Paper cups stand in five upright tubes of a rotating magazine. Each tube needs an end piece, top and bottom, that locates it on a plate and lets the cups slide through.

- Cups: rim 78 mm, nested at 7 mm, falling under their own weight of 4 g each. No rim may catch on a step.
- Tube: 85 mm outside, 0.8 mm wall. Its end stands 4 mm from the plate's inner face.
- Plate: 5 mm thick, hole 88.3 mm. Nothing may stand out beyond its far face, where a fixed shelf passes.
- Neighbouring tubes are 108 mm apart, centre to centre. The plate's rim is 48 mm from a tube's centre.
- The plates clamp tube and end pieces together.
- Dry, clean, next to food.
- 2,000 a year.

What matters is the path of the rim. The tube's bore is 83.4 mm, and the way through the collar is 80 mm, 1 mm clear of the rim on each side. Between them runs a cone that starts at 83.8 mm, just outside the tube's bore, so at the tube's lower end a falling rim never meets an edge.

At the upper end the same collar stands upside down. There the cone opens downward to 83.8 mm, and the end of a plain tube stands 0.2 mm inside it on each side, or up to 0.35 mm with the play in the socket, where a falling rim can catch. The tube's designer is therefore asked for a chamfer of 0.5 mm on the tube's inner edge, at its upper end only. It opens that end to 84.4 mm, which stays at least 0.15 mm outside the cone even with the play, and leaves 0.3 mm of wall to bear on the ledge. At the lower end a chamfer would lay the collar's ledge bare, so each tube goes in with its chamfer up. Until the tubes have it, the design misses the need at this end.

The tube stands on a narrow ledge 4 mm above the plate, in a socket of 85.3 mm that holds it over 14 mm. Below, a spigot of 88 mm drops 4.7 mm into the plate's hole and stays 0.3 mm short of its far face. The outside is 93 mm, which leaves 15 mm between neighbours and stays inside the plate's rim.

Acetal slides well on paper and needs no lubricant near food. Every surface is round, so the collar is turned from tube stock, with no mould to pay for. Over a third of the material turns to chips, even from a tube of just 93 x 80 mm.

The model, in build123d:

```python
"""Tube collar, drawn as it stands at the tube's lower end. Its cone begins outside the tube's bore, so that no rim finds a step there. At the upper end that takes a chamfer on the tube."""

from build123d import *

PLATE_T = 5
CUP_TUBE_D = 85
CUP_WAY = 80
COLLAR_D = 93
COLLAR_H = 18
COLLAR_SPIGOT = 88
COLLAR_LEDGE = 4


def contour(corners):
    """A turned outline as (radius, z), from corners given as (diameter, z) or (diameter, z, chamfer)."""
    points, out = [Vector(c[0] / 2, c[1]) for c in corners], []
    for k, (corner, p) in enumerate(zip(corners, points)):
        out += [p + (q - p).normalized() * corner[2] for q in (points[k - 1], points[(k + 1) % len(points)])] if len(corner) > 2 else [p]
    return [(p.X, p.Y) for p in out]


def half_section(corners):
    with BuildSketch(Plane.XZ) as section:
        Polygon(*contour(corners), align=None)
    return section.sketch


TUBE_COLLAR = [(CUP_WAY, 0.3 - PLATE_T, 0.5), (COLLAR_SPIGOT, 0.3 - PLATE_T, 0.5), (COLLAR_SPIGOT, 0), (COLLAR_D, 0), (COLLAR_D, COLLAR_H, 1),
               (CUP_TUBE_D + 0.3, COLLAR_H, 0.6), (CUP_TUBE_D + 0.3, COLLAR_LEDGE), (CUP_TUBE_D - 1.2, COLLAR_LEDGE), (CUP_WAY, COLLAR_LEDGE - 6)]

with BuildPart() as collar:
    revolve(half_section(TUBE_COLLAR), axis=Axis.Z)

result = collar.part
```
